A user presses the power button of a pool robot through the wall of its sealed pod. This part keeps water out and passes the press on.

Datum is the wall's inner face, on the button's axis. The wall is 2.5 mm thick and has a 14 mm hole, widened on the outside. Inside, a hard ring is welded in place. Its face ends 1.2 mm above datum and covers from 13 mm to 21 mm across. The switch's plunger is 3.5 mm across, its tip rests 2.0 mm above datum, and it needs 5 N.

At 2 m depth the water presses with 0.2 bar, and must not work the switch. Nor should the switch trip when the pod is stood on a table. Chlorinated water, 10 to 35 °C. 50,000 a year, one each.

First the false press: 0.02 N/mm² over the 14 mm hole is 3.1 N, less than the switch's 5 N even if the rubber carried nothing. A plain soft membrane is therefore safe at 2 m.

It is pressed from silicone in one piece, as its thickness has to vary. The rim is 20 mm across and 1.5 mm thick. The ring closes it to 1.2 mm, a squeeze of 20%, which seals it against the wall. A 13.8 mm step below the rim centres it in the hole.

The middle is a stiff pad nearly 2 mm thick, so the finger's push is not lost in bending. A thinner 0.8 mm band round the pad lets it move. On the inside a 4 mm stub ends 0.2 mm short of the plunger, so the switch is not held down at rest. The outer face lies 0.5 mm below the wall's surface, so a table top does not touch it.

CAD program (CadQuery, mm):

```python
"""Button membrane. Local z = 0 is the pod's inner floor."""

import cadquery as cq

BUTTON_D = 14

r = BUTTON_D / 2
membrane = (
    cq.Workplane("XZ")
    .polyline([(0, -2), (r - 2.2, -1.8), (r - 1.6, -0.9), (r - 0.1, -0.9), (r - 0.1, 0), (r + 3, 0), (r + 3, 1.5), (r - 1, 1.5), (r - 1, -0.1), (2.2, -0.1), (2, 1.8), (0, 1.8)])
    .close()
    .revolve(360, (0, 0), (0, 1))
)

result = membrane
```
